Two upright walls at right angles close the rear of a triangular corner cupboard; this is one of them. Along its width, from the front edge, a frame stile backs its inner face for the first 29 mm and a spine backs it from 609 to 651 mm. Five horizontal boards, each 18 mm thick, meet the inner face at a pitch of 389 mm. The outer faces of the top and bottom boards are 1,574 mm apart and end flush with this wall. The lower four each carry 250 N, up to half of it on this side. The room's wall is 20 mm behind, with packing between, and the cupboard must be held to it near top and bottom against a pull of about 55 N. Heated rooms dry the wood in winter. Eighty are needed a year.

A solid board of this width would move about 7 mm with the seasons and tear at the fixed shelves, so I use 12 mm pine-faced plywood. It is routed from sheet to 650 × 1,574 mm.

Housings 4 mm deep and 18.2 mm wide take the boards and leave 8 mm of wall behind them. A shelf's 125 N over some 550 mm of housing is 125/(4 × 550) = 0.06 MPa. The top and bottom housings run out at the edges as rebates, so the bottom board hangs there on its screws.

All holes are countersunk. Four lie 18 mm from the front edge for the stile and four lie 12 mm from the rear edge for the spine. Each board gets two, at 150 and 480 mm. Two larger holes, countersunk from inside, take 5 mm wall screws in the middle of the top and bottom bays, where a driver can reach them.

CAD program (OpenSCAD, mm):

```openscad
// Back.

$fn = 96;

OPENING = 460;
CORNICE_LEVEL = 1758;
CORNICE_H = 72;
HEAD = CORNICE_LEVEL + CORNICE_H;
DOOR_EDGE = 472;
DOOR_BOTTOM = 262;
FIT = 0.2;
LAP = DOOR_EDGE - OPENING;
SILL = DOOR_BOTTOM + LAP;
BACK_T = 12;
BACK_W = 650;
HOUSING = 4;
SHELF_T = 18;
SHELF_COUNT = 3;
BACK_H = HEAD - SILL + SHELF_T;
SHELF_PITCH = (BACK_H - SHELF_T) / (SHELF_COUNT + 1);
LEVELS = [for (k = [0 : SHELF_COUNT + 1]) SILL - SHELF_T + k * SHELF_PITCH];
POST_PITCH = 430;
SHELF_SCREW_X = [150, 480];
CASE_SCREW = [4, 35];  // diameter, length
WALL_SCREW = [5, 80];
CLEAR = [[4, 4.5], [5, 5.5]];
SIDES = [1, -1];
eps = 0.01;

BATTENS = [for (s = SIDES) [BACK_W / 2, s * 1.5 * SHELF_PITCH]];  // on a back
POST_SCREWS = [for (k = [0 : 3]) (k - 1.5) * POST_PITCH];
STILE_SCREWS = [for (y = POST_SCREWS) [18, y]];
SPINE_SCREWS = [for (y = POST_SCREWS) [BACK_W - 12, y]];
SHELF_SCREWS = [
    for (x = SHELF_SCREW_X, k = [0 : len(LEVELS) - 1])
        [x, (k - (len(LEVELS) - 1) / 2) * SHELF_PITCH]
];
WALL_SCREWS = BATTENS;  // from inside into wall plugs, or further along the batten into a stud

// Screw holes down from z = 0, with 90 degree heads
module countersink(screws, screw) {
    d = screw[0];
    length = screw[1];
    for (p = screws)
        translate(p) {
            translate([0, 0, -length])
                cylinder(h = length, d = lookup(d, CLEAR));
            translate([0, 0, -d])
                cylinder(h = d + eps, r1 = 0, r2 = d + eps);
        }
}

module housings() {
    for (k = [0 : len(LEVELS) - 1])
        translate([
            -eps,
            (k - (len(LEVELS) - 1) / 2) * SHELF_PITCH - (SHELF_T + FIT) / 2,
            -BACK_T - eps
        ])
            cube([BACK_W + 2 * eps, SHELF_T + FIT, HOUSING + eps]);
}

module back() {
    difference() {
        translate([0, -BACK_H / 2, -BACK_T])
            cube([BACK_W, BACK_H, BACK_T]);
        housings();
        countersink(concat(STILE_SCREWS, SPINE_SCREWS, SHELF_SCREWS), CASE_SCREW);
        translate([0, 0, -BACK_T])
            mirror([0, 0, 1])
                countersink(WALL_SCREWS, WALL_SCREW);
    }
}

back();
```
